- Main floor of a six-rotor drone's body. Datum: body centre, nose −y, mm.
- Six arm brackets, 34 wide, origins (±171,0), (±135,±131), side arms along x, corner arms 64° from x. Four M4 each, 10 and 20.5 inboard, ±13 across.
- M4: tether beam (±100,−24); parachute (±47,145±11); payload (±54,−135±42). M5: (0,−24).
- M3, shell: (±35,−206), (±90,−166), (±150,−66), (±153.5,66), (±86,180), (±30,212).
- M3, equipment: (±95,38±37), (±50,38±35), (±54,127), (±54,163), (±42,−35), (±34,−90.5), (±42,−138).
- Passages: parachute ø80 (0,145); converters 125x58 (0,38); battery leads 2 x AWG10 (0,−10); connectors ø16 (−56,195), ø8 (±68,−135); grommets ø8 (±77.5,22); altimeter lead (28.5,111). Cable bundles need tying.
- Solid plate: air duct's roof, x ±66 to ±101, y 6 to 70, but for the grommets; power board's heat pad 44x20 (0,−88).
- Shell walls: y −213 to 219.
- Loads: 0.9 kN in-plane per bracket; payload 50 N; tether 60 N.
- 80 yearly.

The arms load this plate in its own plane, so a flat sheet does the work and no bends are needed. I laser-cut it from 2 mm 7075-T6 and anodise it.

At a bracket the tab is 44 mm wide. Less two 4.5 mm holes, 70 mm² carries 0.9 kN at 13 MPa. The spare strength is for the screw holes, where the loads enter, and for the lands beside the windows.

The outline runs out to 3 mm short of each arm origin. Small round-ended tabs reach the twelve shell screws, so the rest of the edge can stay back from the shell.

The converters get a 128 x 60 mm window, so they can stand on a heat sink below. The parachute's hole is 82 mm, 1 mm clear all round. I cut rounded windows to save mass. One stands straight inboard of each side arm, whose pull goes round it by a land 30 mm wide, 27 mm off the arm's line. If that land takes one side arm's 0.9 kN alone, 15 MPa of pull and 81 MPa of bending make 96 MPa, about a fifth of the sheet's 500 MPa yield. A wider one stands inboard of each front arm, between lands 14 and 10 mm wide and 36 mm long. If these two alone take that arm's 0.9 kN, the 14 mm land gets 0.52 kN along it and 0.29 kN across it: 19 MPa of pull and 80 MPa of bending make 99 MPa, again about a fifth. Pairs of short slots leave bridges for cable ties, so the wiring needs no separate clips.

The model, in CadQuery:

```python
"""Lower plate. The origin is the body's centre in plan, on the plate's underside, with z up; LOWER_Z and RIM_Z are heights over the ground."""

import math
import cadquery as cq

SIDE_ROOT, CORNER_X, CORNER_Y, CORNER_AZIMUTH = 171, 135, 131, 64
ROOT_PLAN = [(SIDE_ROOT, 0, 0), (CORNER_X, CORNER_Y, CORNER_AZIMUTH), (-CORNER_X, CORNER_Y, 180 - CORNER_AZIMUTH),
             (-SIDE_ROOT, 0, 180), (-CORNER_X, -CORNER_Y, 180 + CORNER_AZIMUTH), (CORNER_X, -CORNER_Y, -CORNER_AZIMUTH)]
QUADRANTS = [(1, 1), (-1, 1), (-1, -1), (1, -1)]
WALL = 1.5
RIM_Z = 322
HULL = [(-77, -215, 3), (77, -215, 4), (110, -146, 4), (128, -70, 4), (128, 100, 4), (110, 146, 4),
        (79, 222, 9), (-79, 222, 4), (-110, 146, 4), (-128, 100, 4), (-128, -70, 4), (-110, -146, 4)]  # x, y and the draft, in degrees, of the shell's wall that starts there
SPONSON = [(90, -112, 5), (160, -112, 9), (160, 60, 5), (90, 60, 0)]
EAR = [(95, 18, 5), (163, 18, 5), (163, 104, 4), (95, 137, 0)]
SHELL_LUG = (14, 16, 9)
LUG_WALLS = [(HULL, 0, 112), (HULL, 1, 50), (SPONSON, 1, 46), (EAR, 1, 48), (HULL, 5, 41), (HULL, 6, 49)]  # plan, wall, place along it
TAIL_SCREWS = [(side * 54, y) for y in (127, 163) for side in (1, -1)]
BATTERY_PLUG_Y = -5
PLATE = 2
LOWER_Z = 329
LOWER_TOP = LOWER_Z + PLATE
BRACKET_SCREWS = [(x, y) for x in (-10, -20.5) for y in (-13, 13)]
ANCHOR_Y = -24
BEAM_BOLT_X = 100
DUCT_Y = 38
DUCT_SCREWS = [(sx * 95, DUCT_Y + sy * 37) for sx, sy in QUADRANTS]
SINK_SCREWS = [(sx * 50, sy * 35) for sx, sy in QUADRANTS]
CHUTE_Y = 145
CHUTE_R = 40
CHUTE_SCREWS = [(sx * 47, sy * 11) for sx, sy in QUADRANTS]
ALTIMETER_WAY = (28.5, 111)
INLET_AT = (-56, 195)
FAN_WAY = (77.5, 22)
GROMMET_HOLE = 8
LOWER_TIES = {"front": (84, -101, 30), "side": (116, -31, 90), "rear": (84, -8, 90), "tether": (76, 130, 90)}
POWER_BOARD_Y = -102
POWER_BOARD_HOLES = [(side * x, y) for x, y in [(42, 67), (34, 11.5), (42, -36)] for side in (1, -1)]
PAYLOAD_Y = -135
PAYLOAD_POSTS = [(sx * 54, sy * 42) for sx, sy in QUADRANTS]
PAYLOAD_SOCKET_X = 68
CLEARANCE = {2.5: 2.9, 3: 3.4, 4: 4.5, 5: 5.5}


def cos(degrees):
    return math.cos(math.radians(degrees))


def tan(degrees):
    return math.tan(math.radians(degrees))


def point(frame, x=0, y=0):
    return (frame * cq.Location((x, y, 0))).toTuple()[0][:2]


STATIONS = [cq.Location((x, y, 0), (0, 0, azimuth)) for x, y, azimuth in ROOT_PLAN]
FRAME_SCREWS = [point(station, *screw) for station in STATIONS for screw in BRACKET_SCREWS]


def shifted(points, y):
    return [(px, py + y) for px, py in points]


def both_sides(half):
    """A closed outline from its right half, front to back."""
    return [*half, *[(-x, *rest) for x, *rest in reversed(half)]]


def lug_places(plan, k, along):
    """A lug on the lower plate, with one end against wall k of a plan, and its twin on the other side."""
    (x0, y0, lean), (x1, y1, _) = plan[k], plan[k + 1]
    outward = math.degrees(math.atan2(x0 - x1, y1 - y0))
    inset = (LOWER_TOP - RIM_Z) * tan(lean) + WALL / cos(lean) + 0.2 + SHELL_LUG[0] / 2
    x, y = point(cq.Location((x0, y0, 0), (0, 0, outward)), -inset, along)
    return [(x, y), (-x, y)]


BELLY_SCREWS = [place for wall in LUG_WALLS for place in lug_places(*wall)]


def rounded(corners):
    """A plate on a polygon of (x, y, corner radius)."""
    outline = cq.Workplane("XY").polyline([corner[:2] for corner in corners]).close().extrude(PLATE)
    for x, y, radius in corners:
        outline = outline.edges("|Z").edges(cq.selectors.NearestToPointSelector((x, y, PLATE / 2))).fillet(radius)
    return outline


def windows(body, *boxes, radius=5):
    """Cut rounded openings (x0, x1, y0, y1); those off the centre line stand on both sides."""
    for x0, x1, y0, y1 in boxes:
        for x, y in {(side * (x0 + x1) / 2, (y0 + y1) / 2) for side in (1, -1)}:
            body = body.cut(cq.Workplane("XY").pushPoints([(x, y)]).rect(x1 - x0, y1 - y0).extrude(PLATE).edges("|Z").fillet(radius))
    return body


def plate_tab(station, half, reach=-5):
    """The two outer corners of the plate under an arm bracket."""
    return [(*point(station, reach, side * half), 2) for side in (-1, 1)]


BOARD_POSTS = shifted(POWER_BOARD_HOLES, POWER_BOARD_Y)
ANCHOR_HOLES, CHUTE_POSTS = both_sides([(BEAM_BOLT_X, ANCHOR_Y)]), shifted(CHUTE_SCREWS, CHUTE_Y)
HOLES = [(CLEARANCE[4], FRAME_SCREWS + ANCHOR_HOLES + CHUTE_POSTS + shifted(PAYLOAD_POSTS, PAYLOAD_Y)), (CLEARANCE[5], [(0, ANCHOR_Y)]),
         (CLEARANCE[3], DUCT_SCREWS + shifted(SINK_SCREWS, DUCT_Y) + BELLY_SCREWS + TAIL_SCREWS + BOARD_POSTS), (16.2, [INLET_AT]),
         (8.2, both_sides([(PAYLOAD_SOCKET_X, PAYLOAD_Y)])), (GROMMET_HOLE, both_sides([FAN_WAY])),
         (2 * CHUTE_R + 2, [(0, CHUTE_Y)]), (14, [ALTIMETER_WAY]), (22, [(54, 188)])]  # diameter, centres

front, side, rear = (plate_tab(STATIONS[k], 22, -3) for k in (5, 0, 1))
plate = rounded(both_sides([(62, -205, 6), (100, -140, 6), *front, (146, -98, 8), (146, -22, 6), *side, (146, 22, 6), (146, 98, 8), *rear, (100, 140, 6), (70, 210, 6)]))

for x, y in BELLY_SCREWS:  # tabs under the shell's lugs
    azimuth = math.degrees(math.atan2(y, x))
    plate = plate.union(
        cq.Workplane("XY").transformed(rotate=(0, 0, azimuth), offset=(x, y, 0))
        .pushPoints([(-5, 0)]).slot2D(10 + 11, 11).extrude(PLATE)
    )

for d, centres in HOLES:
    plate = plate.cut(cq.Workplane("XY").pushPoints(centres).circle(d / 2).extrude(PLATE))

plate = windows(plate, (-64, 64, DUCT_Y - 30, DUCT_Y + 30), (-12, 12, BATTERY_PLUG_Y - 11, BATTERY_PLUG_Y + 4), radius=2)
plate = windows(plate, (-44, 44, -196, -148), (-26, 26, -138, -104), (-26, 26, -72, -44), (36, 132, -78, -42), (104, 132, -12, 76), (-84, 84, 80, 93), (22, 72, -15, -2),
                (36, 58, -130, -102), (44, 84, 102, 117), (-36, 36, 192, 204.5), radius=6)

for x, y, angle in LOWER_TIES.values():
    for hand in (1, -1):
        plate = plate.cut(
            cq.Workplane("XY").transformed(rotate=(0, 0, hand * angle), offset=(hand * x, y, 0))
            .pushPoints([(0, 3), (0, -3)]).slot2D(5.5, 2.2).extrude(PLATE)
        )

result = plate
```
